This is the painted skin round one end of a mobile robot's base. It wraps the end and both sides, past the drive wheels. Datum: the robot's centre on the floor, x toward this end.

- Hangs from a ledge of 950 x 650 mm with 60 mm corners, underside at z 218.5; lower edge at z 26.
- Each side ends at an upright groove, 20 mm wide, centred at x -160, from z 40 up; the other skirt meets it there.
- Flush covers, wanting 1 mm gaps: end hatch 288 mm wide, z 57 to 155; wheel hatches at x 0, arched at 102 mm radius about z 106 and open below; a stepped scanner cover on the +y corner, reaching 103 mm past the bend above z 175 and 30 mm above z 150.
- Light lenses, 12 mm high from z 68, round both corners, 55 mm past each bend.
- Bumper: M4 screws at z 42, at y ±80 and ±230 on the end and x 385 on the sides; its lead enters the end at y 172.
- Hands touch its edges, and the maker's edge-finishing machines are too small for it. 100 a year.

The skirt carries little besides its bumper and covers, but it must look smooth and keep its gaps. It is one piece of 1.5 mm DC01, laser-cut flat and bent twice to an inside radius of 58.5 mm. One piece leaves no seam at the corners, where lights and scanner cover sit. The top edge is welded under the ledge, which holds the long U in shape.

All openings are cut in the flat, those for the covers with 1 mm of gap all round. Above the wheel arch only 9.5 mm of sheet remains, and the ledge's weld supports it. Below the groove a 14 mm strip runs on to x -170, so the bottom edge stays continuous.

The light slots are 12.6 mm high. Six 4.5 mm holes take the bumper's screws, and an 8 mm hole passes its lead.

The blank is about 1.9 m long, so its exposed edges get a 0.2 mm break, brushed by hand before bending while both faces lie open.

The part in CadQuery (millimetres):

```python
"""Cabinet end skirt."""

import cadquery as cq

SIDES = (-1, 1)
CLEAR = {2.5: 2.9, 3: 3.4, 4: 4.5, 5: 5.5, 6: 6.6, 8: 9, 10: 11}
BRUSHED_EDGE = 0.2
BASE_L, BASE_W, CORNER_R, SKIN = 950, 650, 60, 1.5
SKIRT_Z, LEDGE_Z = 26, 220
UNDER_LEDGE = LEDGE_Z - SKIN
SEAM = 1  # gap round a flush hatch
GROOVE_X = -160
GROOVE_W = 20
GROOVE_Z = 40
ARCH_R, ARCH_Z = 102, 106
HATCH_W, HATCH_LOW, HATCH_HIGH = 288, 57, 155
COVER_STEPS = [(103, 175), (30, 150)]  # scanner cover: length past the corner, lower edge
LIGHT_LEG = 55
LIGHT_Z = 68
LIGHT_H = 12
LIGHT_PLAY = 0.6
BUMPER_X = 355
BUMPER_SCREW_Z = 42
BUMPER_LEAD_Y = 172


def break_edges(sheet, size, top):
    """Chamfers both sides of each cut edge of the skin, but for the top one, which is welded under a plate."""
    return (
        sheet.faces()
        .filter(lambda face: face.Area() < SKIN * face.outerWire().Length() / 2)
        .edges()
        .filter(lambda edge: edge.Length() > 2 * SKIN and abs(edge.Center().z - top) > 1e-5)
        .chamfer(size)
    )


def block(xs, ys, zs):
    return cq.Workplane("XY").box(abs(xs[1] - xs[0]), abs(ys[1] - ys[0]), abs(zs[1] - zs[0])).translate(
        (sum(xs) / 2, sum(ys) / 2, sum(zs) / 2)
    )


HALF_L, HALF_W = BASE_L / 2, BASE_W / 2
CORNER_X, CORNER_Y = HALF_L - CORNER_R, HALF_W - CORNER_R


def end_block(x, inset=0):
    """A block with the rounded +x end of the cabinet, starting at x."""
    far, side = HALF_L - inset, HALF_W - inset
    return block((x, far), (-side, side), (SKIRT_Z, UNDER_LEDGE)).edges("|Z and >X").fillet(CORNER_R - inset)


def skirt(x):
    """A U round the +x end, open at x, with a hatch and the scanner cover's notch."""
    piece = end_block(x).cut(end_block(x, SKIN))
    piece = piece.cut(
        block((CORNER_X, BASE_L), (-HATCH_W / 2 - SEAM, HATCH_W / 2 + SEAM), (HATCH_LOW - SEAM, HATCH_HIGH + SEAM))
    )
    for leg, z in COVER_STEPS:
        piece = piece.cut(block((CORNER_X - leg - SEAM, BASE_L), (CORNER_Y - leg - SEAM, BASE_W), (z - SEAM, LEDGE_Z)))
    return piece


def finish_skirt(sheet, edge):
    """Breaks the open edges of the skirt, and cuts what its fittings cover: two light slots and the bumper's holes."""
    sheet = break_edges(sheet, edge, UNDER_LEDGE)
    for side in SIDES:
        sheet = sheet.cut(
            block(
                (CORNER_X - LIGHT_LEG - LIGHT_PLAY, BASE_L),
                (side * (CORNER_Y - LIGHT_LEG - LIGHT_PLAY), side * BASE_W),
                (LIGHT_Z, LIGHT_Z + LIGHT_H + LIGHT_PLAY),
            )
        )
    end = cq.Workplane("YZ", origin=(CORNER_X, 0, 0))
    end_screws = (
        end.pushPoints([(y, BUMPER_SCREW_Z) for y in (-230, -80, 80, 230)]).circle(CLEAR[4] / 2).extrude(2 * CORNER_R)
    )
    lead = end.pushPoints([(BUMPER_LEAD_Y, BUMPER_SCREW_Z)]).circle(8 / 2).extrude(2 * CORNER_R)
    side_screws = (
        cq.Workplane("XZ")
        .pushPoints([(BUMPER_X + 30, BUMPER_SCREW_Z)])
        .circle(CLEAR[4] / 2)
        .extrude(BASE_W, both=True)
    )
    return sheet.cut(end_screws).cut(lead).cut(side_screws)


def arch(r):
    return (
        cq.Workplane("XZ")
        .moveTo(-r, SKIRT_Z)
        .lineTo(-r, ARCH_Z)
        .threePointArc((0, ARCH_Z + r), (r, ARCH_Z))
        .lineTo(r, SKIRT_Z)
        .close()
        .extrude(BASE_W, both=True)
    )


piece = skirt(GROOVE_X - GROOVE_W / 2)
piece = piece.cut(arch(ARCH_R + SEAM))
piece = piece.cut(block((-BASE_L, GROOVE_X + GROOVE_W / 2), (-BASE_W, BASE_W), (GROOVE_Z, LEDGE_Z)))

result = finish_skirt(piece, BRUSHED_EDGE)
```
